Two arms, one on each side, hang a 0.8 kg camera gimbal from rubber isolators on a helicopter's nose. Measured from the shoulder of the gimbal's housing and its centre plane, each arm is held by two M3 threads 29 mm out, 4.5 mm fore and aft, beside a wall that rises 24.8 mm out. Its isolator has a tapped M3 plate, 15 mm across, centred 74.7 mm out and 62.6 mm below the shoulder; the plate faces outward and 30° upward. Between 31 and 70 mm below the shoulder the camera's yoke turns inside with a radius of 52 mm. In a hard landing of 10 g one arm takes 40 N. It stands in rain and must not add sway to the picture. 300 a year.

The arm has to reach down and outward round the turning yoke, so I make it a strip with one bend of 60°, milled from 6061-T6. Milling holds the angle between the two seats better than folding would, and needs no tool for 300 a year.

The long leg is 17 mm wide and 5 mm thick, a little wider than the isolator. It lies flat on the isolator's plate and ends in a half round. A slot 9 mm wide lightens it and leaves two rails of 4 mm. In the hard landing, 20 N act across the leg at 60 mm: 1.2 N m on 33 mm³, or 36 MPa.

The short flange is 4 mm thick and lies on the shoulder, 0.4 mm from the housing's wall. At its screws 40 N act with a lever of 46 mm, which makes about 67 MPa between the holes. The bend is rounded inside by 3.2 mm.

The arm is symmetrical fore and aft, so the same piece fits left and right.

The part in CadQuery (millimetres):

```python
"""Gimbal arm."""

import math
import cadquery as cq

PAN_SHOULDER = 106
ARM_KNEE, ARM_L, ARM_T, ARM_LEAN, ARM_SCREW_Y, ARM_SCREW_PITCH = (42, 110), 74, 5, 30, 29, 9
SIDES = (-1, 1)


def sin(degrees):
    return math.sin(math.radians(degrees))


def cos(degrees):
    return math.cos(math.radians(degrees))


def make_gimbal_arm():
    """Built around its isolator's screw; x runs up the arm."""
    knee, flange, up = cq.Vector(ARM_L, ARM_T), cq.Vector(sin(ARM_LEAN), -cos(ARM_LEAN)), cq.Vector(cos(ARM_LEAN), sin(ARM_LEAN))
    thick = ARM_KNEE[1] - PAN_SHOULDER
    tip, under = knee + flange * 16.8, knee - up * thick
    heel = tip - up * thick
    bend = under.x - under.y * flange.x / flange.y
    corners = [(-9, 0), (-9, ARM_T), (knee.x, knee.y), (tip.x, tip.y), (heel.x, heel.y), (bend, 0)]
    seat = knee + flange * (ARM_KNEE[0] - ARM_SCREW_Y)

    rounded_end = cq.Workplane("XY", origin=(50, 0, -20)).slot2D(100 + 17, 17).extrude(30)
    window = cq.Workplane("XY", origin=((16 + ARM_L - 14) / 2, 0, 0)).slot2D(ARM_L - 14 - 16 + 9, 9).extrude(ARM_T)
    seat_plane = cq.Plane(origin=(seat.x, 0, seat.y), xDir=(0, 1, 0), normal=(up.x, 0, up.y))

    return (
        cq.Workplane("XZ")
        .polyline(corners)
        .close()
        .extrude(8.5, both=True)
        .edges(cq.selectors.NearestToPointSelector((knee.x, 0, knee.y)))
        .fillet(4)
        .edges(cq.selectors.NearestToPointSelector((bend, 0, 0)))
        .fillet(3.2)
        .intersect(rounded_end)
        .cut(window)
        .copyWorkplane(cq.Workplane("XY", origin=(0, 0, ARM_T)))
        .pushPoints([(0, 0)])
        .hole(3.4, ARM_T)
        .copyWorkplane(cq.Workplane(seat_plane))
        .pushPoints([(s * ARM_SCREW_PITCH / 2, 0) for s in SIDES])
        .hole(3.4, thick + 3)
    )


result = make_gimbal_arm()
```
